Two half-litre tanks of crop spray stand side by side outside a robot's rear wall, 79 mm from centre to centre. Each needs a holder.

The tank is 66 mm deep, 72 wide and 120 high, with 10 mm upright corners, and weighs 0.6 kg full; rough ground may multiply that by five. From its underside hangs a coupling, 14 mm across and 34 long, whose upper half stays on the tank. Its axis is 19 mm from the tank's centre, away from the wall, and 22 mm to one side.

The wall is 1.5 mm sheet with two M4 nuts on the tank's centre line, 20.4 and 90.4 mm above the tank's underside. Nothing may stand out more than 77 mm from the wall. A 20 mm hook-and-loop strap, 1.5 mm thick, goes round tank and holder.

The user lifts the tank out by hand to fill it. Spills must run off. Two a year.

The tank should lift out with its half of the coupling attached, so I make a shallow cup with a slot. The cup is 12 mm high with 0.4 mm of play round the tank. A 16 mm slot runs from the coupling's place out to the front: lift the tank 12 mm, pull, and the coupling follows. Spills leave the same way.

A back plate, 44 mm wide and 104 high, takes both M4 screws. Their heads sink 2.6 mm into it, clear of the tank. Behind the plate is a channel 2 mm deep and 22 wide, in which the strap runs between holder and wall. A jolt of 30 N, 39 mm from the wall, puts only 17 N on the upper screw.

Walls are 2.4 mm and the floor 3.6 mm, which keeps the cup to 77.6 mm, inside the 79 mm pitch. I print two in PETG, standing on the floor; the channel's upper edge slopes at 45°, so it needs no support.

CAD program (FreeCAD, mm):

```python
"""Tank cradle. A cup on a back plate, with the strap behind the plate. Its slot lets the coupling out with the tank, and drains spills.
The origin lies below the tank's centre, in the cup's underside, 3.6 mm under the tank's own; the wall is on the +x side."""

import FreeCAD as App
import Part
from FreeCAD import Vector

CLEAR = {2.5: 2.9, 3: 3.4, 4: 4.5, 5: 5.5}
STRAP_W = 20
TANK = (66, 72, 120)
TANK_R = 10
TANK_OUTLET = (-19, -22)
CRADLE_H, CRADLE_WALL, CRADLE_FLOOR, CRADLE_PLAY = 12, 2.4, 3.6, 0.4
CRADLE_BACK, CRADLE_SCREW_Z, CRADLE_RECESS, CRADLE_STRAP_Z, CRADLE_CHANNEL = (5.6, 44, 104), (24, 94), (8, 2.6), 70, 2
COUPLING_D = 14
X, Y, Z = Vector(1, 0, 0), Vector(0, 1, 0), Vector(0, 0, 1)


def block(x, y, z):
    """A box between the given limits."""
    return Part.makeBox(abs(x[1] - x[0]), abs(y[1] - y[0]), abs(z[1] - z[0]), Vector(min(x), min(y), min(z)))


def rods(d, starts, way, length):
    """Cylinders that run one way from their starts."""
    return [Part.makeCylinder(d / 2, length, Vector(*start), way) for start in starts]


def side_prism(outline, y):
    """An outline of (x, z), drawn out between two values of y."""
    points = [Vector(px, min(y), pz) for px, pz in outline]
    section = Part.Face(Part.makePolygon(points + points[:1]))
    return section.extrude(Y * abs(y[1] - y[0]))


def span(size, middle=0):
    return middle - size / 2, middle + size / 2


def rounded_block(size, radius, base=0):
    body = block(span(size[0]), span(size[1]), (base, base + size[2]))
    upright = [e for e in body.Edges if e.BoundBox.ZLength > size[2] / 2]
    return body.makeFillet(radius, upright)


pocket, (thick, wide, high) = [size + 2 * CRADLE_PLAY for size in TANK[:2]], CRADLE_BACK
face, (low, top) = pocket[0] / 2, span(STRAP_W + 2, CRADLE_STRAP_Z)
back = face + thick

cradle = rounded_block((pocket[0] + 2 * CRADLE_WALL, pocket[1] + 2 * CRADLE_WALL, CRADLE_H), TANK_R + CRADLE_WALL)
cradle = cradle.fuse(block((face, back), span(wide), (0, high))).removeSplitter()
cuts = [
    rounded_block((*pocket, CRADLE_H), TANK_R, base=CRADLE_FLOOR),
    side_prism([(back, low), (back - CRADLE_CHANNEL, low), (back - CRADLE_CHANNEL, top), (back, top + CRADLE_CHANNEL)], span(wide)),
    block((-back, TANK_OUTLET[0]), span(COUPLING_D + 2, TANK_OUTLET[1]), (0, CRADLE_H)),
]
# The outlet's seam is turned into the slot
outlet = Vector(*TANK_OUTLET, 0)
cuts += [rod.rotated(outlet, Z, 180) for rod in rods(COUPLING_D + 2, [outlet], Z, CRADLE_FLOOR)]
cuts += rods(CLEAR[4], [(face, 0, z) for z in CRADLE_SCREW_Z], X, thick)
cuts += rods(CRADLE_RECESS[0], [(face, 0, z) for z in CRADLE_SCREW_Z], X, CRADLE_RECESS[1])
for tool in cuts:
    cradle = cradle.cut(tool)

result = cradle.removeSplitter()
Part.show(result)
```
